Background: a gear wheel turns a ball nut through this carrier, and the nut drives a screw. Datum: the carrier's rear end, on the screw axis.

- Ball nut: 24 mm diameter, 28 long, with a 4 mm key that stands out to 13.5 mm radius, centred 19 mm from the nut's rear end and 12 long. The nut goes in from the front.
- Screw: 12 mm, passes right through.
- Two angular contact bearings, bore 30, 14 mm long together, from 2 to 16 mm; their inner rings are clamped.
- Wheel: at the rear, with a 30 mm recess 2.2 deep and two 3.4 mm holes on a 10.5 mm radius.
- Thrust 1.7 kN, rearward when closing; torque 1.6 N m.
- Room ahead of the bearings: 36 mm diameter, to 60 mm.
- Yearly need: 2,000.

Everything here is round about one axis, so the part is turned from 42CrMo4. The nut's bore is cut running on the finished bearing seat, because any error between them would make the screw wobble.

The seat is 30 mm for 16 mm: 14 under the bearings and 2 as a pilot for the wheel. A 34 mm shoulder then backs the inner rings, and the wheel clamps them against it.

Inside, a 9 mm floor takes the closing thrust directly and gives depth for two M3 threads toward the wheel. Its 13.5 mm hole clears the screw. The nut sits in a 24.03 mm bore. A groove for a retaining ring starts 28 mm ahead of the floor and holds the nut during opening.

The keyway is milled from the front end, 19 mm deep, so the nut slides in with its key fitted. It is full width to 13.6 mm radius, just over the key's top.

The model, in CadQuery:

```python
"""Nut hub."""

import math
import cadquery as cq

TAP_DRILL = {3: 2.5, 4: 3.3, 5: 4.2, 6: 5, 8: 6.8, 10: 8.5}
DRILL_POINT = 140
EDGE = 0.3  # broken edges
LEAD_IN = 0.5
SEAT_PLAY = 0.03
NUT_D = 24
NUT_L = 28
KEY_W = 4
GROOVE_W = 1.3
HUB_GROOVE_D = 25.2
BEARING_D = 30
BEARING_W = 7
HUB_D, HUB_L, HUB_FLOOR, HUB_BORE, HUB_PILOT = 34, 40.5, 9, 13.5, 2
HUB_KEYWAY_R, HUB_KEYWAY_L = 13.6, 19
WHEEL_SCREW_R = 10.5


def section(*points):
    """Half the section of a turned piece, through (diameter, z)."""
    return cq.Workplane("XZ").polyline([(d / 2, z) for d, z in points]).close()


def hub_profile():
    seat = HUB_PILOT + 2 * BEARING_W
    return [(BEARING_D - 2 * LEAD_IN, 0), (BEARING_D, LEAD_IN), (BEARING_D, seat), (HUB_D, seat), (HUB_D, HUB_L - EDGE), (HUB_D - 2 * EDGE, HUB_L)]


groove, bore = HUB_FLOOR + NUT_L, NUT_D + SEAT_PLAY
hub = section(
    *hub_profile(),
    (bore + 2 * LEAD_IN, HUB_L), (bore, HUB_L - LEAD_IN),
    (bore, groove + GROOVE_W), (HUB_GROOVE_D, groove + GROOVE_W),
    (HUB_GROOVE_D, groove), (bore, groove),
    (bore, HUB_FLOOR), (HUB_BORE, HUB_FLOOR), (HUB_BORE, 0),
).revolve(360, (0, 0), (0, 1))

keyway = (
    cq.Workplane("XY", origin=(0, 0, HUB_L))
    .center(HUB_KEYWAY_R / 2, 0)
    .slot2D(HUB_KEYWAY_R + KEY_W + SEAT_PLAY, KEY_W + SEAT_PLAY)
    .extrude(-HUB_KEYWAY_L)
)
hub = hub.cut(keyway)

tap, clear_depth, tap_depth = TAP_DRILL[3], HUB_FLOOR - 3, HUB_FLOOR - 1.5
screw_hole = section(
    (0, 0), (3, 0), (3, clear_depth), (tap, clear_depth), (tap, tap_depth),
    (0, tap_depth + tap / 2 / math.tan(math.radians(DRILL_POINT / 2))),
).revolve(360, (0, 0), (0, 1))
for i in (-1, 1):
    hub = hub.cut(screw_hole.translate((i * WHEEL_SCREW_R, 0, 0)))

result = hub
```
